- Insulates the underside of a hot tank's floor in the one bay that the drain passes through. Two identical pieces fill the bay, one put in from the front and one from the rear.
- Datum: the drain's axis, at the middle of the bay, and the underside of the floor.
- The bay lies between two bearers with 310 mm between their faces. They are 80 mm high, and girders cross beneath them.
- The tank's front and rear walls have their outer faces 953 mm from the axis.
- The drain is a 76.1 mm pipe. An elbow is welded to it 23 mm below the floor and leads away under a bearer. All this is in place before the insulation.
- Up to 70 °C in the tank and 20 °C in the hall; wet floor below. Heating power 63 kW.
- Yearly need: 24 pieces.

A whole sheet with a hole could not be threaded over the drain, since the elbow and its pipe are already welded on. The bay is therefore split at the drain's axis, and each piece has a half-round cut-out in its inner end.

The cut-out is 84 mm across, which leaves 4 mm round the pipe and its weld. Each piece stops 1 mm short of the axis, so the two meet with a 2 mm gap. They are alike: the second is the first turned half round.

At 306 mm wide, the piece has 2 mm of play at each bearer. Its 952 mm length ends level with the tank wall. The thickness of 25 mm slides easily through the 80 mm between floor and girders, and holds the loss to 80 W/m² (0.04 x 50 / 0.025), some 23 W a piece.

Closed-cell EPDM foam takes the heat and stays dry inside over a wet floor. It is cut from sheet and glued up.

The model, in CadQuery:

```python
"""Drain insulation."""

import cadquery as cq

BEARER = (40, 80, 3)  # their open ends take the bars by which the tank is craned in
TANK_W = 1900
TANK_SHEET = 3
WALL_Y = TANK_W / 2 + TANK_SHEET
BEARER_PITCH = 350
FOAM = 25
FOAM_PLAY = 2

start = FOAM_PLAY / 2
hole = 84

part = (
    cq.Workplane("XY", origin=(0, start, -FOAM))
    .box(
        BEARER_PITCH - BEARER[0] - 2 * FOAM_PLAY,
        WALL_Y - start,
        FOAM,
        centered=(True, False, False),
    )
    .cut(cq.Workplane("XY").circle(hole / 2).extrude(-FOAM))
)

result = part
```
